A long 10 kV copper tube, 16 mm thick over its sleeve, runs across the front of a transformer's coils and must be steadied against shaking and a careless push of 50 N. The only support is a coil's lower end ring: laminate 22 mm thick, radii 214 to 262 mm, open in the middle, which may be drilled. The part stands on the ring's top face, 190 mm to one side of the coil's axis. From that face and axis, the tube's centre is 48 mm up and 344 mm in front. A taped live wire of another phase crosses 266 mm in front, with its underside 20 mm up, and must not be touched. No metal is allowed; the air is hot, class H. Make 600 a year.

The tube hangs about 164 in front of the ring's edge, so the stay is an L: a low arm that passes under the live wire, then an upright to the tube. The arm is 10 high, which leaves 10 of air below the wire.

Glass-epoxy laminate, in a class H grade, is stiff and does not conduct. The stay is routed from the 22 plate that falls out of the ring's middle, so it is 22 wide, and the glass plies follow the L round its corner. The corner has radii of 10 inside and 20 outside. A push of 50 N bends the arm most at the pin hole nearer the tube, with 50 × 178 / ((22 − 6.5) × 10² / 6) = 34 MPa.

The upright is 15.5 thick and ends in a cradle 3 deep for the sleeve. A 6 hole below it takes a cable tie round the tube. Two 6.5 holes in the arm take glued pins into the ring.

The model, in build123d:

```python
"""Lower link stay. Lies on a lower end ring, passes 10 under the taped live wire and rises to a cradle for the long tube, which the names below call the link.
Drawn on its side: x runs forward from the coil's axis, y up from the ring's top face, and z across from the middle of the stay's width, which stands 190 to one side of the axis"""

from math import sqrt
from build123d import *

CHANNEL_W = 70
WEB_Y = 130
TIP_Y = WEB_Y + CHANNEL_W
PLATE_T = 6.35
PITCH = 550
COIL_Z = 325
SEAT_Y = TIP_Y + PLATE_T
RING_T = 22
COMB_Z = COIL_Z + RING_T
STANDOFF_L = 130
HV_PAD_T = 4.76
HV_PAD_Y = -(SEAT_Y + STANDOFF_L)
LEAD_D = 16
FLAT_T = 0.4
LEAD_Y = HV_PAD_Y - HV_PAD_T - FLAT_T * LEAD_D / 2
SADDLE_TIP = 5
LINK_SLEEVE_D = 16
SADDLE_Z, LINK_TOP_Z = 964, 950
LONG_LINK_X, LONG_LINK_Z = (-374, 258), 395
TIE_BAND = (3.6, 1.1)
LOWER_STAY_X = 190
STAY_W = RING_T
STAY_T = 10
STAY_TIP = 15.5
STAY_R = 10
STAY_HEEL = 13
STAY_CRADLE = 3
STAY_EYE_D, TIE_REACH = 6, 16  # a tie runs through its stay so far from the link's axis
STAY_PIN_HOLE = 6.5
STAY_PIN_RADII = (238, 252)
BASE = (Align.CENTER, Align.CENTER, Align.MIN)
UP = (0, 0, 1)
REAR = (0, 1, 0)
LEFT = (-1, 0, 0)
RIGHT = (1, 0, 0)


def facing(at, way):
    """The place at a point whose z points that way."""
    return Location(Plane(origin=at, x_dir=REAR if way[0] else RIGHT, z_dir=way))


def stay_pins(x):
    """How far in front of the coil's axis the two pins stand, for a stay that is x to one side of it."""
    return [round(sqrt(r ** 2 - x ** 2)) for r in STAY_PIN_RADII]


def saddled(*points):
    """The corner points of the tube's axis, from the upright rod that it starts on; here z is up."""
    axis = Vector(0, LEAD_Y, SADDLE_Z)
    return [axis + (Vector(points[0]) - axis).normalized() * SADDLE_TIP, *map(Vector, points)]


LONG_LINK = saddled((LONG_LINK_X[0] + PITCH, LEAD_Y, LINK_TOP_Z), *((x + PITCH, LEAD_Y, LONG_LINK_Z) for x in LONG_LINK_X))
ARM_SLOPE = (SADDLE_Z - LINK_TOP_Z) / LONG_LINK[1].X
LOWER_EYE, UPPER_EYE = (TIE_REACH + sqrt(STAY_EYE_D ** 2 - (TIE_BAND[0] + lean * STAY_TIP) ** 2) / 2 for lean in (0, ARM_SLOPE))
LOWER_RISE = LONG_LINK_Z - COMB_Z
LOWER_STAY_HOLES = [*(((out, 0, 0), REAR, STAY_PIN_HOLE, STAY_T) for out in stay_pins(LOWER_STAY_X)),
                    ((STAY_TIP / 2 - LEAD_Y, LOWER_RISE - LOWER_EYE, 0), LEFT, STAY_EYE_D, STAY_TIP)]


def link_stay(outline, holes):
    with BuildPart() as part:
        extrude(outline, STAY_W / 2, UP, both=True)
        for mouth, way, d, depth in holes:
            with Locations(facing(mouth, way)):
                Cylinder(d / 2, depth, align=BASE, mode=Mode.SUBTRACT)
    return part.part


heel, inner, outer = stay_pins(LOWER_STAY_X)[0] - STAY_HEEL, -LEAD_Y - STAY_TIP / 2, -LEAD_Y + STAY_TIP / 2
top = LOWER_RISE - LINK_SLEEVE_D / 2 + STAY_CRADLE
with BuildSketch() as outline:
    Polygon((heel, 0), (outer, 0), (outer, top), (inner, top), (inner, STAY_T), (heel, STAY_T), align=None)
    fillet(outline.vertices().sort_by_distance((inner, STAY_T, 0))[0], STAY_R)
    fillet(outline.vertices().sort_by_distance((outer, 0, 0))[0], STAY_R + STAY_T)
    with Locations((-LEAD_Y, LOWER_RISE)):
        Circle(LINK_SLEEVE_D / 2, mode=Mode.SUBTRACT)

result = link_stay(outline.sketch, LOWER_STAY_HOLES)
```
